A lead screw drives the table of a desktop router from a motor at the back. This part steadies the screw's free end at the front.

- Datum: the top face of the front frame bar, which is 20 mm wide with a slot for M5 nuts along its middle.
- The screw is 8 mm and crosses the bar at right angles, 20 mm above the face. Its end stands out at the front.
- The bearing is a bought ball bearing, 8 x 16 x 5 mm, fitted from the front.
- The part is held by two M5 x 10 screws, 17 mm each side of the screw. They should reach 5 mm into the slot.
- The motor takes all thrust. This end carries only the screw's weight, under 1 N, and a little side load from misalignment.
- Other parts on the bar start 33 mm to each side.
- 5,000 a year.

With no thrust here, the block only has to put a bearing at the right height, and ABS is ample. It is 16 mm long, so it sits within the width of the bar.

The bearing's seat is bored to 15.92 mm from the front face, 0.08 mm tight, so the outer ring stays put without a clip. At 5 mm depth it meets a shoulder. Behind that the hole is 14 mm at its narrowest, so the 8 mm screw passes well clear.

The boss round the bearing is 23 mm across, which leaves about 3.5 mm of plastic outside the ring. Under it the post would be a thick block, so a window goes right through, leaving a 3 mm leg on each side and a 4 mm sill. The foot is 46 mm wide and 5 mm thick, which sets the M5 x 10 screws to the asked depth. It can slide along the slot until the screw runs freely.

The part in OpenSCAD (millimetres):

```openscad
// Y end block.

$fn = 96;

M5_CLEAR = 5.5;
LEAD_IN = 0.5;
DRAFT = 1;
DEEP_DRAFT = 0.6;
WALL = 3;
AXIS_H = 20;
FOOT_W = 46;
FOOT_T = 5;
FOOT_HOLES = 34;
END_BLOCK_W = 23;
Y_BLOCK_L = 16;
BEARING_W = 5;
BEARING_SEAT = 15.92;
PASSAGE_D = 13;
FILLET = 0.8;
eps = 0.01;

function arc(centre, r, from, to, steps = 24) =
    [for (i = [0:steps])
        let (a = from + (to - from) * i / steps)
        centre + r * [cos(a), sin(a)]];

// A bore from z = 0 along +z, with a lead-in at its mouth.
module seat(d, depth) {
    rotate_extrude()
        polygon([
            [0, -eps],
            [d / 2 + LEAD_IN + eps, -eps],
            [d / 2, LEAD_IN],
            [d / 2, depth],
            [0, depth]
        ]);
}

// A moulded hole from z = 0 along +z, d across at its far end.
module cored(d, depth, angle = DRAFT) {
    translate([0, 0, -eps])
        cylinder(
            h = depth + 2 * eps,
            r1 = d / 2 + (depth + eps) * tan(angle),
            r2 = d / 2 - eps * tan(angle)
        );
}

// The foot's section, with rounded top corners; it runs on below y = 0.
module foot_section() {
    below = 2 * FILLET;
    bottom = FOOT_W / 2 + below * tan(DRAFT);
    top = FOOT_W / 2 - FOOT_T * tan(DRAFT);
    offset(r = FILLET) offset(delta = -FILLET)
        polygon([[-bottom, -below], [bottom, -below], [top, FOOT_T], [-top, FOOT_T]]);
}

// A foot with a round-topped post on it; the axis lies AXIS_H over the foot.
module pillow_section(width) {
    lean = [width / 2 * cos(DRAFT), AXIS_H + width / 2 * sin(DRAFT)];
    root = lean.x + lean.y * tan(DRAFT);
    intersection() {
        offset(r = -FILLET) offset(delta = FILLET)
            union() {
                foot_section();
                polygon(concat(
                    [[-root, 0], [root, 0]],
                    arc([0, AXIS_H], width / 2, DRAFT, 180 - DRAFT, 96)
                ));
            }
        translate([-FOOT_W, 0])
            square([2 * FOOT_W, AXIS_H + width]);
    }
}

// The block's foot and post, with its two screw holes.
module pillow(width, front, rear) {
    difference() {
        translate([0, rear, 0])
            rotate([90, 0, 0])
                linear_extrude(rear - front)
                    pillow_section(width);
        for (x = [-1, 1] * FOOT_HOLES / 2)
            translate([x, 0, 0])
                cored(M5_CLEAR, FOOT_T);
    }
}

// The outline of the opening between the bearing boss and the foot, down to
// end under the axis, drawn in by inset on all sides.
function block_window(end, inset) =
    let (
        boss = END_BLOCK_W / 2,
        x = END_BLOCK_W / 2 - WALL - FILLET,
        y = sqrt(pow(boss + FILLET, 2) - x * x),
        a = atan2(y, x),
        r = FILLET - inset,
        under_boss = arc([0, 0], boss + inset, -a, a - 180)
    )
    concat(
        arc([-x, FILLET - end], r, 180, 270),
        arc([x, FILLET - end], r, 270, 360),
        arc([x, -y], r, 0, 180 - a),
        [for (i = [1:len(under_boss) - 2]) under_boss[i]],
        arc([-x, -y], r, a, 180)
    );

// The window's cutter from z = 0 along +z, narrowing with DEEP_DRAFT.
module window_core(end, depth) {
    near = block_window(end, -eps * tan(DEEP_DRAFT));
    far = block_window(end, (depth + eps) * tan(DEEP_DRAFT));
    n = len(near);
    polyhedron(
        points = concat(
            [for (p = near) [p.x, p.y, -eps]],
            [for (p = far) [p.x, p.y, depth + eps]]
        ),
        faces = concat(
            [[for (i = [0:n - 1]) i]],
            [[for (i = [0:n - 1]) 2 * n - 1 - i]],
            [for (i = [0:n - 1]) [i, i + n, (i + 1) % n + n]],
            [for (i = [0:n - 1]) [i, (i + 1) % n + n, (i + 1) % n]]
        ),
        convexity = 4
    );
}

difference() {
    pillow(END_BLOCK_W, -Y_BLOCK_L / 2, Y_BLOCK_L / 2);
    translate([0, -Y_BLOCK_L / 2, AXIS_H])
        rotate([90, 0, 180]) {
            seat(BEARING_SEAT, BEARING_W);
            window_core(AXIS_H - WALL - 1, Y_BLOCK_L);
        }
    translate([0, Y_BLOCK_L / 2, AXIS_H])
        rotate([90, 0, 0])
            cored(PASSAGE_D + 1, Y_BLOCK_L - BEARING_W);
}
```
